Under a drone's body hangs a bay with its sensors. Two of these parts, one in front and one behind, hold the bay's plate to the body's lower plate.

- The plates are parallel, each 2 mm thick, with 20 mm between their facing sides.
- Each plate has two 3.4 mm holes per rail, 56 mm apart and in line above each other. M3 x 8 screws enter from above and from below.
- The bay is taken off for service, so the threads must last.
- Load: bay and instrument weigh about 1 kg. A hard drop at 27 g makes that about 270 N, shared by the two parts.
- Weight matters. 40 a year.

Threads that are used again and again call for metal, so the rail is milled from aluminium 6061 flat bar and anodised. Nylon would need four inserts in each.

It is a bar 80 mm long, 20 mm high and 6 mm thick, with three windows that turn it into two 5 mm flanges joined by narrow posts. The windows take out about 10 g and leave 16 g. They also serve the screws: an 8 mm screw goes 6 mm past its plate, so its tip comes out of the 5 mm flange into the open, and the thread is used over its full length.

Upper and lower holes are in line, so each pair is drilled and tapped in one pass through both flanges.

In the drop each screw pulls with about 67 N in the middle of a 16 mm window. Taken as a simple beam, with the 3 mm hole deducted, the flange sees 268 / 12.5 = 21 MPa, a small part of what the alloy bears.

CAD program (FreeCAD, mm):

```python
"""Bay rail, drawn lying on its side: x runs along the bar, and y is up once it is fitted. Origin: the bar's middle."""

import FreeCAD as App
import Part
from FreeCAD import Vector

PLATE_CORNER = 2
RAIL_L = 80
RAIL_H = 20
RAIL_T = 6
RAIL_SCREW_X = 28
RAIL_WINDOWS, RAIL_WINDOW_H, RAIL_WINDOW_R = [(-RAIL_SCREW_X, 16), (0, 32), (RAIL_SCREW_X, 16)], 10, 3.5  # x, length


def rounded(width, length, thickness, corner, x=0):
    """A block centred on (x, 0, 0), with its upright edges rounded."""
    block = Part.makeBox(width, length, thickness, Vector(x - width / 2, -length / 2, -thickness / 2))
    upright = [e for e in block.Edges if e.BoundBox.ZLength > thickness / 2]
    return block.makeFillet(corner, upright)


rail = rounded(RAIL_L, RAIL_H, RAIL_T, PLATE_CORNER)
for x, length in RAIL_WINDOWS:
    rail = rail.cut(rounded(length, RAIL_WINDOW_H, 2 * RAIL_T, RAIL_WINDOW_R, x))
for x in (-RAIL_SCREW_X, RAIL_SCREW_X):
    rail = rail.cut(Part.makeCylinder(1.5, 2 * RAIL_H, Vector(x, -RAIL_H, 0), Vector(0, 1, 0)))

result = rail
Part.show(result)
```
